A gas valve's plunger needs a spring that shuts it when the current stops and also keeps it central, within almost no height.

- Fixed side: a round seat of 14 mm. A clamp ring bears on the spring from 12 mm diameter outwards; inside that the space is open.
- Moving side: the plunger's 4.53 mm nose passes through. The spring is gripped between two shoulders of 6 mm diameter.
- The plunger holds the centre 0.2 mm above the rim when shut and lifts it 0.2 mm further.
- Force: about 0.9 N shut and no more than 2 N fully lifted.
- The rate must be alike in every piece, as nothing is adjusted.
- Gas must pass through it.
- Dry gas, 0 to 50 °C, with constant small movements.
- 2,000 a year.

0.9 N at 0.2 mm asks for 4.5 N/mm, which gives 1.8 N at 0.4 mm. A disc cut from strip does this in 0.15 mm of height and is stiff sideways, so it also centres the plunger.

Three arms join a 6.4 mm hub to a 13.9 mm rim. Each is 1.3 mm wide at 4.5 mm radius, with 83 degrees, or 6.5 mm, free between its roots. Their rate is estimated at 4.5 N/mm, to be tested. The gas passes between the arms.

A straight beam of that length, held at both ends, would see 3Etδ/L² = 820 MPa at 0.4 mm; the curved arms are softer. Full-hard 301 yields at roughly 965 MPa, so the material is chosen for that; life is still to be tested. Corners at the arm roots have 0.3 mm radii.

Rate follows thickness cubed, and rolled strip holds thickness well. The outline is laser-cut, then tumbled to take off the burr and passivated. It needs no bending.

CAD program (CadQuery, mm):

```python
"""Flat spring. Full-hard strip: a hub and a rim joined by three curved arms, 4.5 N/mm; drawn free."""

import cadquery as cq

SPRING_D = 13.9
SPRING_T = 0.15
ARM_R, ARM_W, ARM_FILLET, ARM_SPAN, ARM_ROOT, ARMS = 4.5, 1.3, 0.3, 104, 14, 3  # span and root in degrees
CHAMBER_D = 12
NOSE_D = 4.5
CAP_D = 6


def tube(outside, inside, length):
    return cq.Workplane("XY").circle(outside / 2).circle(inside / 2).extrude(length)


inner, outer = ARM_R - ARM_W / 2, ARM_R + ARM_W / 2
p = tube(SPRING_D, CHAMBER_D - 0.4, SPRING_T).union(tube(CAP_D + 0.4, NOSE_D + 0.1, SPRING_T))
for turn in range(0, 360, 360 // ARMS):
    for r0, r1, start, span in (
        (CAP_D / 2, outer, 0, ARM_ROOT),
        (inner, outer, 0, ARM_SPAN),
        (inner, CHAMBER_D / 2, ARM_SPAN - ARM_ROOT / 2, ARM_ROOT),
    ):
        sector = (
            cq.Workplane("XZ")
            .moveTo(r0, 0)
            .rect(r1 - r0, SPRING_T, centered=False)
            .revolve(span, (0, 0, 0), (0, 1, 0))
            .rotate((0, 0, 0), (0, 0, 1), turn + start)
        )
        p = p.union(sector)

result = p.faces("#Z").edges("|Z").fillet(ARM_FILLET)
```
